A track roller, 72 mm across and 28 mm wide, presses on this part with up to 19 kN and rolls about 93 mm back and forth in every lift. The part sits at the edge of a window in a 20 mm steel plate. The window's edge is 10 mm behind the rolling face, and the roller's middle runs 1 mm outside the plate's outer face, so half its width overhangs. Two M10 threads in the plate, 104 mm apart, lie 24 mm behind the rolling face. The window is 176 mm long. Grease and workshop dust are to be expected. We use 400 a year.

Contact decides the material. With 19 kN on a 28 mm line and a 36 mm radius, the pressure is 0.418 x √(19,000 x 210,000 / (28 x 36)), about 830 MPa. The bar is therefore 42CrMo4, milled, hardened and ground on the track.

Its section is an L. A tongue 10 mm deep and 20 mm wide fills the plate's thickness and bears on the window's edge, so the roller's force doesn't go through the screws. The flange, 15 mm thick and 35 mm high, lies on the plate's outer face. It widens the track to 35 mm, enough for the whole roller. Because the load acts just outside the plate, the bar tries to tip, and the flange then leans on the plate and stops it.

At 145 mm the bar covers the roller's travel with room at both ends, and drops into the window easily. The screws pass through 11 mm holes.

The part in CadQuery (millimetres):

```python
"""Track bar. The roller runs on y = 0; the tongue lies in the slide's window and the flange on its outer face."""

import cadquery as cq

CLEAR = {5: 5.5, 6: 6.6, 8: 9, 10: 11, 12: 13.5, 16: 17.5, 20: 22}
SLIDE_T = 20
TRACK_L = 145
TRACK_SCREWS = (-52, 52)
TRACK_SCREW_Z = 24

flange = cq.Workplane("XY").box(TRACK_L, 35, 15, centered=(True, False, False))
tongue = (
    cq.Workplane("XY")
    .workplane(offset=-SLIDE_T)
    .box(TRACK_L, 10, SLIDE_T, centered=(True, False, False))
)

piece = (
    flange.union(tongue)
    .faces(">Z")
    .workplane(origin=(0, 0, 0))
    .pushPoints([(x, TRACK_SCREW_Z) for x in TRACK_SCREWS])
    .hole(CLEAR[10])
)

result = piece
```
